Operators trim tablet weight and thickness by handwheel while the press runs, and one worm is to serve both drives and hold each setting by itself. It sits on a 15.875 mm shaft midway between two bearing faces 72 mm apart, with a wall 22 mm from its axis and a 5 mm cross hole in the shaft 29 mm from the midpoint; there it crosses, at right angles, a bronze wheel of module 3 with right-handed teeth and 20° flanks, either 20 teeth at 48 mm between axes for 20:1, or 50 teeth at 93 mm for 50:1. The worst thrust is 104 kN × 4 mm of crank / 75 mm of wheel radius = 5.5 kN with friction left out; the drive is greased by hand, and 160 are needed a year.

Ratios of 20:1 and 50:1 on wheels of 20 and 50 teeth call for a single thread, and both centre distances leave a pitch diameter of 36 mm. The lead angle is then atan(3/36) = 4.8°, so the worm holds its setting while friction stays above about 0.08.

It is bored, threaded and parted from C45 bar, a steel partner for the bronze wheels. The thread is 42 mm long, about the length over which the larger wheel's tips pass its pitch line: 2 × √(78² − 75²) = 43 mm. The plain ends are 27 mm across, less than the 28.8 mm thread root, so the threading tool runs out freely. One of them is reamed through for a 5 mm pin at the shaft's cross hole.

At 71.8 mm overall, the worm has 0.2 mm of end play. Its end faces, 26 mm outside and 16.9 mm inside the chamfers, carry the thrust at 5,500 / 306 = 18 MPa.

The part in CadQuery (millimetres):

```python
"""Adjusting worm."""

import math
import cadquery as cq

SHAFT_BORE = 15.9
PIN_D = 5
PIN_OFF = 29
SMALL_MODULE = 3
SMALL_PITCH_D = 36
SMALL_WORM_L = 72
SMALL_THREAD_L = 42


def stepped(start, *steps, hole, edge=0.5):
    """A sleeve along z from start, through steps (diameter, end), with chamfered ends."""
    profile, z = [], start
    for d, end in steps:
        profile, z = profile + [(d / 2, z), (d / 2, end)], end
    r0, r1, h = profile[0][0], profile[-1][0], hole / 2
    inside = [(h + edge, z), (h, z - edge), (h, start + edge), (h + edge, start)]
    points = [(r0 - edge, start), (r0, start + edge), *profile[1:-1], (r1, z - edge), (r1 - edge, z), *inside]
    return cq.Workplane("XZ").polyline(points).close().revolve(360, (0, 0, 0), (0, 1, 0))


def worm_groove(body, module, pitch_d, turns):
    """A right-handed single-start groove of 20 degree flanks, which crosses +x at z = 0."""
    lead, r = math.pi * module, pitch_d / 2
    flank = [(-r - f * module, lead / 4 + f * module * math.tan(math.radians(20))) for f in (-1.2, 1.2)]
    section = [(x, -lead / 2 - w) for x, w in flank] + [(x, -lead / 2 + w) for x, w in flank[::-1]]
    path = cq.Wire.makeHelix(lead, lead, r, center=cq.Vector(0, 0, -lead / 2)).rotate(
        cq.Vector(0, 0, 0), cq.Vector(0, 0, 1), 180
    )
    turn = cq.Workplane("XZ").polyline(section).close().sweep(path, isFrenet=True)
    for k in range(-(turns // 2), turns // 2 + 1):
        body = body.cut(turn.translate((0, 0, k * lead)), clean=False)
    return body


def adjusting_worm_blank():
    end, half = SMALL_WORM_L / 2 - 0.1, SMALL_THREAD_L / 2
    return stepped(-end, (27, -half), (SMALL_PITCH_D + 2 * SMALL_MODULE, half), (27, end), hole=SHAFT_BORE)


cross_hole = cq.Workplane("YZ").center(0, PIN_OFF).circle(PIN_D / 2).extrude(60, both=True)

result = worm_groove(adjusting_worm_blank().cut(cross_hole), SMALL_MODULE, SMALL_PITCH_D, 7)
```
